Please design the link between a servo's output shaft and the potentiometer that reads its angle. Any looseness here becomes steering error. Datum: the mouth of the slot in the shaft's underside. The slot has full round ends, is 4.8 mm long, 3.2 wide and 2.6 deep, and is cut in anodised aluminium. The potentiometer's shaft comes up from below on the same axis. Its end is a blade 2.5 mm wide and 1.5 thick, with a bevelled tip, and it enters the slot by 2.4 mm. The blade is the round shaft with two flats, so its edges are round and its flats 2.0 mm wide. The blade goes in blind during assembly, and must come out again for repair. The only torque is the potentiometer's own friction, over 190° of travel, in grease. 50,000 a year.

A blade only 0.05 mm loose would turn about 1.4° each way before it touched (0.05 / 2.0, the width of its flats), so both fits must be tight without needing tight tolerances. Acetal gives a little, slides well and moulds accurately at this size.

The outside follows the slot with 0.04 mm of press. Its two ends are cut flat at 4.5 mm, which keeps the gate's mark out of the fit, and its upper edge is bevelled to start it in the slot.

Inside, the socket is 1.64 mm wide, so it clears the blade's faces. Four round ribs stand in from its sides and leave 1.42 mm for the 1.5 mm blade. Four narrow ribs yield where a full face would jam or split the piece. They stand 1.1 mm apart along the blade, so they resist its turning. A funnel at the mouth guides the blade in blind.

The part in build123d (millimetres):

```python
"""Coupler. Pressed into the output's slot, it grips the potentiometer's blade between four ribs, without play."""

from build123d import *

LEAD_IN = 0.2
BLADE_T = 1.5
DRIVE_W, DRIVE_L, DRIVE_DEPTH, COUPLER_L, COUPLER_PRESS = 3.2, 4.8, 2.6, 4.5, 0.04
SOCKET_W, SOCKET_L, SOCKET_R, GRIP_D, GRIP_SPAN, GRIP_PRESS = 1.64, 2.8, 0.5, 0.6, 1.1, 0.08
LOW = (Align.CENTER, Align.CENTER, Align.MIN)

with BuildPart() as coupler:
    with BuildSketch():
        SlotOverall(DRIVE_L + COUPLER_PRESS, DRIVE_W + COUPLER_PRESS)
    extrude(amount=DRIVE_DEPTH)
    chamfer(coupler.edges().group_by(Axis.Z)[-1], LEAD_IN)
    # Flat ends keep the gate's mark out of the fit
    Box(COUPLER_L, DRIVE_L, DRIVE_DEPTH, align=LOW, mode=Mode.INTERSECT)
    with BuildSketch():
        RectangleRounded(SOCKET_L, SOCKET_W, SOCKET_R)
        with GridLocations(GRIP_SPAN, BLADE_T - GRIP_PRESS + GRIP_D, 2, 2):
            Circle(GRIP_D / 2, mode=Mode.SUBTRACT)
    extrude(amount=DRIVE_DEPTH, mode=Mode.SUBTRACT)
    # Funnel at the mouth
    with BuildSketch():
        RectangleRounded(SOCKET_L + 2 * LEAD_IN, SOCKET_W + 2 * LEAD_IN, SOCKET_R + LEAD_IN)
    extrude(amount=3 * LEAD_IN, taper=30, mode=Mode.SUBTRACT)

result = coupler.part
```
